Two 6001 ball bearings sit on a 12.008 mm ground shaft, 16 mm apart from face to face. Something has to keep their inner rings at that distance; that is this part.

The inner rings are 12 mm in the bore and 17.1 mm outside, with 0.3 mm corner chamfers. The first bearing rests on a shaft shoulder, and a circlip holds the second. A separate tube, 24.5 mm inside and also 16 mm long, keeps the outer rings apart and stands still. This part turns with the shaft at up to 630 rpm.

It carries only axial force from ring to ring; the shaft takes all bending and torque. It must not touch the bearings' seals, and it should slip over the shaft by hand. Grease is present. We need 3,000 a year.

A plain tube does this, turned and parted off from free-cutting 11SMnPb30. The load is small and axial, so a stronger steel would only cost more to cut.

Length is the one size that matters. It is faced to 16 mm, the same as the outer tube, so that the balls are not pushed sideways between the two pairs of rings.

The outside is 16 mm. That stays within the inner rings' 17.1 mm, so the ends bear on the rings and never reach the seals. It also leaves 4.25 mm to the standing tube.

The bore is 12.2 mm, about 0.1 mm clear of the shaft all round: it slides on by hand and does not mark the ground journal. The wall of 1.9 mm gives flat ends broad enough to seat squarely. The outer edges have a 0.3 mm chamfer.

CAD program (CadQuery, mm):

```python
"""Bearing spacer."""

import cadquery as cq

EDGE = 0.3  # broken edge
B6001 = (12, 28, 8, 17.1)
SPACER_L = 16

result = (
    cq.Workplane("XY")
    .circle(16 / 2)
    .extrude(SPACER_L)
    .faces("<Z or >Z")
    .edges()
    .chamfer(EDGE)
    .cut(cq.Workplane("XY").circle((B6001[0] + 0.2) / 2).extrude(SPACER_L))
)
```
